The outer side of a robot's wrist reducer is open and full of grease, and this part closes it. From the face of the reducer's 164 mm flange, a 122 mm spigot with an O-ring stands 8 mm proud, and nothing inside it stands higher. Twelve 6.6 mm holes on a 148 mm circle, the first at 15°, run through the 12 mm flange into threads in the housing behind. The screws that hold the reducer against 745 N·m also clamp this part. Grease is refilled from outside, through an M10 × 1 plug with an 8 mm thread. The joint swings in dust and splashes, and 300 covers are needed a year.

The cover is a lid and also a clamped layer under the reducer's own screws, so it has to be solid under their heads. I turn it from 6061-T6 bar, as it is round but for its holes, and mill the seat and the holes.

The rim matches the flange at 164 mm and is 12 mm high. Counterbores leave 6 mm of metal under each M6 head and sink the heads flush, so nothing catches as the wrist swings. The seat is 122.1 mm wide and 9 deep, which slips over the 8 mm spigot and lets the rim, not the spigot's end, take the clamping. The O-ring seals on the seat's wall.

A further recess, 100 mm wide and 5 deep, leaves room for grease. Above it the middle rises in a cone to 22 mm, so the floor is 8 mm thick, just what the plug's thread needs.

CAD program (build123d, mm):

```python
"""Grease cover."""

import math
from dataclasses import dataclass
from build123d import *

STOCK = 3
MILLED = 0.1  # a wide seat that centres no gear is circle-milled, and this much over H7
PITCH = {3: 0.5, 4: 0.7, 5: 0.8, 6: 1, 8: 1.25, 10: 1.5, 12: 1.75, 16: 2, 20: 2.5}
CLEARANCE = {3: 3.4, 4: 4.5, 5: 5.5, 6: 6.6, 8: 9, 10: 11, 12: 13.5, 16: 18, 20: 22}
COUNTERBORE = {4: 8, 5: 10, 6: 11, 8: 15, 10: 18, 12: 20, 20: 42}
UP, DOWN = (Align.CENTER, Align.CENTER, Align.MIN), (Align.CENTER, Align.CENTER, Align.MAX)


def back(plane, z=0):
    """The plane at that height, looking the other way."""
    return Plane(plane.origin + plane.z_dir * z, plane.x_dir, -plane.z_dir)


def polar(radius, angle):
    return radius * math.cos(math.radians(angle)), radius * math.sin(math.radians(angle))


def circle_of(d, count, start=0, spread=(0,)):
    """Points on a bolt circle; with spread, a group at each place."""
    return [polar(d / 2, start + 360 * k / count + off) for k in range(count) for off in spread]


def outline(points, radius=0):
    """A polygon with round corners; a point's third number is its own radius."""
    area = sum(a[0] * b[1] - a[1] * b[0] for a, b in zip(points, [*points[1:], points[0]]))
    with BuildSketch(mode=Mode.PRIVATE) as sketch:
        Polygon(*(p[:2] for p in points[::1 if area > 0 else -1]), align=None)
        for x, y, *own in points:
            if size := own[0] if own else radius:
                fillet(sketch.vertices().sort_by_distance((x, y, 0))[0], size)
    return sketch.sketch


def spin(outside, inside=(), plane=Plane.XY, mode=Mode.ADD):
    """Revolves a half section. Both lines are points (diameter, z), with z rising."""
    inside = inside or [(0, outside[0][1]), (0, outside[-1][1])]
    half = outline([(d / 2, *rest) for d, *rest in [*outside, *reversed(inside)]])
    revolve(plane * (Plane.XZ * half), Axis(plane.origin, plane.z_dir), mode=mode)


@dataclass
class Holes:
    """Clearance holes for screws of that size. The heads bear on the plane, in counterbores `sink` high."""
    plane: Plane
    points: list
    size: float
    depth: float
    sink: float = 0

    @property
    def d(self):
        return CLEARANCE[self.size]

    @property
    def counterbore(self):
        return COUNTERBORE[self.size]

    @property
    def places(self):
        return [self.plane.location * Pos(*point) for point in self.points]

    def cut(self):
        with Locations(*self.places):
            Cylinder(self.d / 2, self.depth, align=DOWN, mode=Mode.SUBTRACT)
            if self.sink:
                Cylinder(self.counterbore / 2, self.sink, align=UP, mode=Mode.SUBTRACT)


@dataclass
class Reamed(Holes):
    """H7 holes. A blind one is drilled a little deeper than it is reamed."""
    through: bool = False

    @property
    def d(self):
        return self.size

    @property
    def pilot(self):
        return round(self.size - 0.2, 1), self.depth + 1

    def cut(self):
        super().cut()
        if not self.through:
            with Locations(*self.places):
                Cylinder(self.pilot[0] / 2, self.pilot[1], align=DOWN, mode=Mode.SUBTRACT)


@dataclass
class Tapped(Reamed):
    fine: float = 0

    @property
    def pitch(self):
        return self.fine or PITCH[self.size]

    @property
    def pilot(self):
        return self.size - self.pitch, self.depth + 2.5 * self.pitch

    @property
    def threads(self):
        return [{"male": False, "d": self.size, "pitch": self.pitch, "from": at.position, "to": (at * Pos(0, 0, -self.depth)).position} for at in self.places]


@dataclass
class Bore:
    """A round seat, from a cored hole or from solid; with no depth, a spot face. One with a lead-in is a fit."""
    plane: Plane
    d: float
    depth: float = 0
    cored: float = 0
    lead: float = 0
    above: float = 0

    def cut(self):
        mouth = [(self.d, -self.lead), (self.d + 2 * self.lead, 0)] if self.lead else [(self.d, self.above)]
        spin([(self.d, -self.depth), *mouth], plane=self.plane, mode=Mode.SUBTRACT)


def machine(features):
    for feature in features.values():
        feature.cut()


def grease_ports(plane, points, depth, sink=STOCK):
    return Tapped(plane, points, 10, depth, sink, through=True, fine=1)


CENTRE = [(0, 0)]
SQUEEZE = 0.8


@dataclass
class Reducer:
    carrier: float
    length: float
    bore: float
    case: tuple  # where it begins, then (diameter, end) pairs
    mouth: float  # of the case, beyond the carrier
    carrier_holes: Holes
    case_holes: Holes
    face_seal: tuple  # bore, cord; outside the screws where their heads stand in grease
    case_seal: tuple  # seat, cord, z
    ratio: float
    module: float = 0  # of the crank gears

    @property
    def seal_bore(self):
        return round(self.case_seal[0] - 2 * SQUEEZE * self.case_seal[1], 1)


BEND_UNIT = Reducer(100, 48, 30, (6, (122, 30), (164, 42), (122, 50)), 102, Holes(Plane.XY.offset(36), circle_of(80, 2, 90, (-40, 0, 40)), 8, 36, 12),
                    Holes(Plane.XY.offset(42), circle_of(148, 12, 15), 6, 12), (92, 1.5), (122, 2, 46), 47)
COVER_HEIGHT = 22
GREASE_COVER_LINES = ([(163, 0), (164, 0.5), (164, 11), (162, 12), (134, 12), (112, COVER_HEIGHT)],)
GREASE_COVER_CUTS = {"seat": Bore(back(Plane.XY), 122 + MILLED, 9, lead=1),
                     "grease room": Bore(back(Plane.XY, 9), 100, 5),
                     "screw holes": Holes(Plane.XY.offset(6), BEND_UNIT.case_holes.points, 6, 6, 6),
                     "grease port": grease_ports(Plane.XY.offset(COVER_HEIGHT), CENTRE, 8, 0)}
lines = GREASE_COVER_LINES
features = GREASE_COVER_CUTS

with BuildPart() as piece:
    spin(*lines)
    machine(features or {})

result = piece.part
```
